The terminal box of a transfer table is taller than the frame tube that it hangs on. It needs a mount on that tube.

- Box: 130 mm wide, 120 mm high, 60 mm deep, 1.4 kg. Its lugs are 4 mm thick and 170 mm across.
- Two M6 x 12 screws hold it, 75 mm to each side of its centre. The back can't be reached with a spanner.
- The horizontal frame tube is 60 mm square with corners of 6 mm radius. Its face lies from 5 to 65 mm below the box's centre, so more than half the box stands above it.
- Heavy plugs are pulled out of the box's end by hand.
- The table is welded and painted before the box goes on.
- Twelve a year.

A flat plate welded to the tube's face gives the box a full back. It is laser-cut from 8 mm S235, 180 x 120 mm, with 5 mm corners.

The height equals the box's, so the part that stands above the tube is supported and doesn't rock when a plug is pulled. The lower edge ends 60 mm below the centre, about where the tube's corner starts to curve, so the plate lies on the flat. The width leaves 5 mm beyond each lug.

Thickness follows from the screws. An M6 x 12 under a 4 mm lug reaches 8 mm into the plate, so 8 mm uses the whole thread and lets nothing stick out behind. The threads are in the plate itself, as no nut could be held there.

CAD program (build123d, mm):

```python
"""Box plate."""

from build123d import *

BOX = (130, 120, 60)
BOX_SCREWS = [(-75, 0), (75, 0)]


def plate(size, corner=3, x=0, y=0):
    """Plate with rounded corners, lying on z = 0."""
    with BuildSketch() as outline:
        with Locations((x, y)):
            RectangleRounded(size[0], size[1], corner)
    extrude(outline.sketch, amount=size[2])


def holes(diameter, points, face=Location(), depth=None):
    with Locations(*[face * Pos(*point) for point in points]):
        Hole(diameter / 2, depth)


with BuildPart() as piece:
    plate((BOX[0] + 50, BOX[1], 8), 5)
    holes(6, BOX_SCREWS)

result = piece.part
```
